A power board, 76 × 48 mm, has to stand upright along the starboard side of a plane's pod, facing a hatch to port. Design what it is screwed to. The same piece stops the battery from sliding back.

Lengths run aft from the battery's rearmost position, heights from the pod's axis.

- Board: M3 holes at length 6.5, heights −17.5 and 10, and at length 73.5, heights −17.5 and 21.5. It needs 3 mm of air behind it.
- Floor: top face at −23, 3 thick, with edge slots 10.2 long centred at 20 and 60.
- Rear former: front face at 90, with an opening 3.2 wide and 10.2 high at height 10.
- Pod: bore radius 45; the outer face of your piece stands 34 from the middle.

A driver reaches the screws only from the hatch. When the plane is thrown, the 580 g battery may push back with 3 g, 17 N. 3,000 a year.

The slots and the opening suit 3 mm sheet, so this is a laser-cut plywood wall, glued in on edge.

It is 82 mm long and 51 mm high. At 34 mm from the middle the bore is 29.5 mm high, and the wall's top stays below that, at 28. Two tabs go down into the floor. At the rear an 8 mm neck, 20 mm high, bridges to the former and ends in a 10 mm tab, so the wall is held on two sides and can't tip.

Nobody can hold a nut behind it. The four holes are therefore 4.3 mm, for M3 tee nuts pressed in from the back and bedded in glue; the board stands off on 3 mm spacers. Each hole's centre is at least 5.5 mm from an edge, enough for the nut's 9 mm flange.

The front edge is the battery's stop: 17 N on some 40 × 3 mm is about 0.14 MPa. A 50 × 34 mm window takes out the middle.

CAD program (OpenSCAD, mm):

```openscad
// Board plate. The sketch's x is the plane's y, aft from the pod's middle: the battery's rearmost position lies at 5. Its y is the plane's z, up from the pod's axis.

$fn = 96;

PLY = 3;  // all plywood
FORMER_REAR = 95;
TRAY_Z = -26;
TAB_W = 10;
// the board plate stands on the starboard edge of the floor, a tray, and is the battery's rear stop
WALL_Y0 = 5;
WALL_Y1 = 87;
WALL_TOP = 28;
WALL_TABS = [25, 65];
WALL_TAB_Z = 10;
INSERT_HOLE = 4.3;
BOARD_Y = 45;
BOARD_Z = 2;
BOARD_HOLES = [[-19.5, 33.5], [8, 33.5], [-19.5, -33.5], [19.5, -33.5]];  // up and forward from the board's middle

// A rectangle by its edges.
module span(x0, x1, y0, y1) {
    translate([x0, y0])
        square([x1 - x0, y1 - y0]);
}

module rounded_rectangle(w, h, r) {
    offset(r = r)
        square([w - 2 * r, h - 2 * r], center = true);
}

linear_extrude(height = PLY)
    difference() {
        union() {
            span(WALL_Y0, WALL_Y1, TRAY_Z + PLY, WALL_TOP);
            span(WALL_Y1, FORMER_REAR, WALL_TAB_Z - TAB_W, WALL_TAB_Z + TAB_W);
            span(FORMER_REAR, FORMER_REAR + PLY, WALL_TAB_Z - TAB_W / 2, WALL_TAB_Z + TAB_W / 2);
            for (y = WALL_TABS)
                translate([y, TRAY_Z + PLY / 2])
                    square([TAB_W, PLY], center = true);
        }
        translate([BOARD_Y, BOARD_Z])
            rounded_rectangle(50, 34, 6);
        for (h = BOARD_HOLES)
            translate([BOARD_Y - h[1], BOARD_Z + h[0]])
                circle(d = INSERT_HOLE);
    }
```
